In the middle joint of a prosthetic finger, a hardened 3 mm pin has to turn with the outer segment, whose two nylon cheeks are 2.2 mm thick, stand 6.8 mm apart inside and are bored 5.5 mm. That segment is parted down the middle, one cheek to each half, and the halves close over the hub from both sides. The hub between pin and cheeks is wanted, 800 a year. It passes 294 N from the pin to the cheeks, runs between bush flanges 11.8 mm apart, and centres a torsion spring whose inside shrinks from 6.9 to about 6.6 mm as the finger curls.

A 3 mm pin straight in the cheeks would press the nylon with 147 / (3 x 2.2) = 22 MPa. Ends of 5.5 mm bring that to 12 MPa, which is the reason for having a hub at all.

It is turned from 7075 bar: light, and strong enough for a wall of 1.27 mm round a pressed pin. The bore is 2.99 mm, so the pin is tight. The ends are knurled at 5.53 mm, with a short lead to start them in the nylon.

Between the cheeks a collar of 6.3 mm fills the 6.8 mm gap. Its shoulders set the hub sideways, and it keeps the coil central while staying just clear when the spring is wound tight. The overall length of 11.6 mm brings the ends 0.2 mm proud of the cheeks, so metal, not nylon, meets the bush flanges, with 0.1 mm of play a side.

The part in CadQuery (millimetres):

```python
"""Spring arbor. The hub of the middle joint. It holds the joint's pin, its collar centres the coil, and its knurled ends spread the joint's 294 N over the distal halves, at 12 MPa."""

import cadquery as cq

JOINT_PIN = 3
PRESS = -0.01
GAP = 0.2
JOINT_BUSH_D = 5.5
TONGUE_W = 11.2
SPRING_ROOM = 6.8
ARBOR_D, ARBOR_L = 6.3, TONGUE_W + 2 * GAP

ARBOR_END = [
    (JOINT_BUSH_D / 2 - 0.15, ARBOR_L / 2),
    (JOINT_BUSH_D / 2 + 0.015, ARBOR_L / 2 - 0.3),
    (JOINT_BUSH_D / 2 + 0.015, SPRING_ROOM / 2),
    (ARBOR_D / 2, SPRING_ROOM / 2),
]
ARBOR_BORE = JOINT_PIN + PRESS

half = [(ARBOR_BORE / 2, ARBOR_L / 2), *ARBOR_END]
arbor = (
    cq.Workplane("XZ")
    .polyline([*half, *((r, -z) for r, z in reversed(half))])
    .close()
    .revolve(360, (0, 0, 0), (0, 1, 0))
)

result = arbor
```
